A sleeve sliding along a square vacuum beam is stopped by an M6 x 8 cap screw in the beam's top wall, and this part holds that screw without letting air in at 550 mbar. The wall is 2 mm thick with an 11 mm hole, its outer face is the datum, and the bottom wall's inside lies 38 mm below; the hole's centre is 8 mm from the open tube end, where a cap later reaches 1 mm in. The sleeve may push the screw head with 200 N, up to 3.3 mm above the datum. Two go into each foot, 800 a year, and it is washed with alkaline foam.

A thread in a 2 mm wall would hold two turns and leak. A blind bush gives the screw its length and closes the hole.

It is turned from 304 bar, so it can be welded to a stainless beam. A 10.8 mm pilot fills the 11 mm hole and ends flush with the outer face, with a 0.3 mm chamfer for the seam. Below the wall the body grows to 13 mm. That shoulder bears on the wall's inside, so the screw cannot pull the bush out, and it sets the depth. The bush goes in through the open tube end. Its 6.5 mm radius leaves 0.5 mm to the cap.

The thread reaches 9.5 mm below the face for the 8 mm screw. The drill stops at 11.5 mm plus its point, and the 15 mm length leaves 2.6 mm of solid bottom. The push is small: 200 N x 3.3 mm = 0.7 N m.

The mouth is counterbored 6.8 mm wide and 3 mm deep, as the thread of so short a cap screw may end up to three pitches, 3 mm, under the head. In a bush tapped right up to its face, the screw can jam with its head up to 3 mm off the face. The counterbore still leaves the screw 5 mm of thread.

CAD program (FreeCAD, mm):

```python
"""Stop bush. Blind M6 bush, welded flush into the beam's top wall; its face is z = 0."""

import math
import FreeCAD as App
import Part
from FreeCAD import Vector

BEAM_WALL = 2
BUSH_D, BUSH_PILOT, BUSH_LENGTH = 13, 11, 15  # blind bush that keeps the stop screw out of the vacuum
BUSH_TAP, BUSH_DRILL = 9.5, 11.5
BUSH_MOUTH, BUSH_MOUTH_H = 6.8, 3  # takes the thread's run-out under the cap screw's head
PILOT_PLAY = 0.2  # round a pilot that is welded in
BUSH_POINT = 2.5 / math.tan(math.radians(70))

pilot = (BUSH_PILOT - PILOT_PLAY) / 2
points = [(0, -BUSH_LENGTH), (BUSH_D / 2, -BUSH_LENGTH), (BUSH_D / 2, -BEAM_WALL), (pilot, -BEAM_WALL), (pilot, -0.3), (pilot - 0.3, 0),
          (BUSH_MOUTH / 2, 0), (BUSH_MOUTH / 2, -BUSH_MOUTH_H), (3, -BUSH_MOUTH_H), (3, -BUSH_TAP), (2.5, -BUSH_TAP), (2.5, -BUSH_DRILL), (0, -BUSH_DRILL - BUSH_POINT)]
profile = Part.Face(Part.makePolygon([Vector(x, 0, z) for x, z in points + points[:1]]))
bush = profile.revolve(Vector(0, 0, 0), Vector(0, 0, 1), 360)

result = bush
Part.show(result)
```
